- A sliding contact between the turning trunnion of a fuse holder and its fixed hinge. Two share 100 A, one on each side.
- Datum: the pivot axis, in the hinge's middle plane. Rear is toward the insulator.
- It mounts on the hinge's flat deck, 33 mm above the datum, whose front edge is 27.5 mm behind. The deck has two 4.1 mm holes per side, 33.5 and 41 mm behind and 22 mm off centre.
- Free deck: from 15.5 to 28.5 mm off centre, as far as 48 mm behind.
- With the holder shut, a silvered cam on the trunnion touches it 13 mm behind the pivot and 2 mm above it. The cam wipes along it at every opening and closing.
- A steel spring, 12 mm wide, presses on its back. Together they give about 55 N.
- A fault peak of 20 kA must not lift the contact.
- Weather: -40 to +40 °C, rain, salt.
- 40,000 a year.

The contact must stay springy while it carries 50 A, which plain copper would not do. Mill-hardened beryllium copper does both, and a strip 12 × 1.2 mm can be stamped and bent in one die.

- **Shape:** flat on the deck, then bent down past its front edge to hang beside the pivot, leaning by 20° when free and by 15° against the shut cam. It runs a little below the pivot's level, so the cam wipes on the face and not on the end. The 5 mm inside radius suits hard strip.
- **Preload:** the model shows the leaf free, as it leaves the die. Bent to only 15°, it would just touch the cam and add nothing to the 55 N. From its free lean of 20°, the cam pushes the face back by about 2.8 mm, which at some 12 N/mm gives about 35 N; the steel spring adds the rest.
- **Slit:** 1.5 mm wide and 20 mm long, it makes two fingers. The force that blows a contact open grows with the square of its current, so two points at half the current halve the total. I estimate 22 N at a 20 kA peak, against 55 N pressing.
- **Section:** two fingers of 5.25 × 1.2 mm give 12.6 mm², so 50 A is 4 A/mm².
- **Symmetry:** both edges are alike, so one part serves both sides.
- **Finish:** silver keeps the wiped face conducting outdoors.

The model, in OpenSCAD:

```openscad
// Contact leaf, free, as it leaves the die; the shut cam pushes its leg back by 5 degrees.
// The origin is on the pivot axis, +x to the rear and +z up, but y = 0 is the leaf's own middle, 22 mm off the hinge's.

$fn = 96;

PIVOT_Z = -184;
BAR_T = 6;
LUG_Z = 148;
LEAF_T = 1.2;
LEAF_R = 5;
LEAF_W = 12;
LEAF_LEAN = 20;  // free
SHUT_LEAN = 15;  // against the shut cam; the difference presses the leaf on it
LEAF_PAST = 2;
SLIT_W = 1.5;  // two fingers a leaf, which a peak of 20 kA lifts with 22 N
SLIT_L = 20;
LEAF_BACK = 47;
LEAF_RIVETS = [33.5, 41];
LEAF_HOLE = 4.1;
CAM_R = 12;
EDGE = 1;
eps = 0.01;

// The point that lies a length from start, at an angle above +x.
function go(start, length, angle) = start + length * [cos(angle), sin(angle)];

function turned(point, angle) = go(go([0, 0], point[0], angle), point[1], angle + 90);

// A leaf lies against the deck at height z and hangs past the cam. The shut cam holds it so far off the pivot;
// free, its leg leans further from the same corner.
function leaf_path(z, off) =
    let (
        corner = [(off + z * sin(SHUT_LEAN)) / cos(SHUT_LEAN), z],
        shut_end = turned([off, -LEAF_PAST], -SHUT_LEAN)
    )
    [[LEAF_BACK, z], corner, go(corner, norm(shut_end - corner), -90 - LEAF_LEAN)];

LUG_OUT = LUG_Z + BAR_T / 2;
DECK_Z = -LUG_OUT - PIVOT_Z;
LEAF_PATH = leaf_path(DECK_Z + LEAF_T / 2, CAM_R + LEAF_T / 2);

// The side view of the strip, with its bend between the deck and the hanging leg.
module bent_profile(path, thickness, radius) {
    turn = 90 - LEAF_LEAN;
    steps = 24;
    mid_r = radius + thickness / 2;
    centre = path[1] + mid_r * [tan(turn / 2), -1];
    polygon(concat(
        [go(path[0], thickness / 2, 90)],
        [for (i = [0:steps]) go(centre, radius + thickness, 90 + turn * i / steps)],
        [go(path[2], thickness / 2, 90 + turn)],
        [go(path[2], -thickness / 2, 90 + turn)],
        [for (i = [steps:-1:0]) go(centre, radius, 90 + turn * i / steps)],
        [go(path[0], -thickness / 2, 90)]
    ));
}

// Cuts the corners of a strip that ends at the origin and points along +x.
module round_end(thickness, width, corner) {
    for (side = [0, 1])
        mirror([0, side, 0])
            translate([-corner, width / 2 - corner, 0])
                linear_extrude(2 * thickness, center = true)
                    difference() {
                        square(corner + eps);
                        circle(corner);
                    }
}

// A strip bent along a path, with the corners of its ends rounded.
module bent(path, thickness, radius, width, corner) {
    difference() {
        rotate([90, 0, 0])
            linear_extrude(width, center = true)
                bent_profile(path, thickness, radius);
        translate([path[0][0], 0, path[0][1]])
            round_end(thickness, width, corner);
        translate([path[2][0], 0, path[2][1]])
            rotate([0, 90 + LEAF_LEAN, 0])
                round_end(thickness, width, corner);
    }
}

module leaf(path, thickness) {
    difference() {
        bent(path, thickness, LEAF_R, LEAF_W, EDGE);
        for (x = LEAF_RIVETS)
            translate([x, 0, DECK_Z - 1])
                cylinder(h = thickness + 2, d = LEAF_HOLE);
    }
}

module slit() {
    linear_extrude(2 * LEAF_T, center = true)
        hull()
            for (side = [-1, 1])
                translate([side * (SLIT_L - SLIT_W / 2), 0])
                    circle(d = SLIT_W);
}

difference() {
    leaf(LEAF_PATH, LEAF_T);
    translate([LEAF_PATH[2][0], 0, LEAF_PATH[2][1]])
        rotate([0, 90 + LEAF_LEAN, 0])
            slit();
}
```
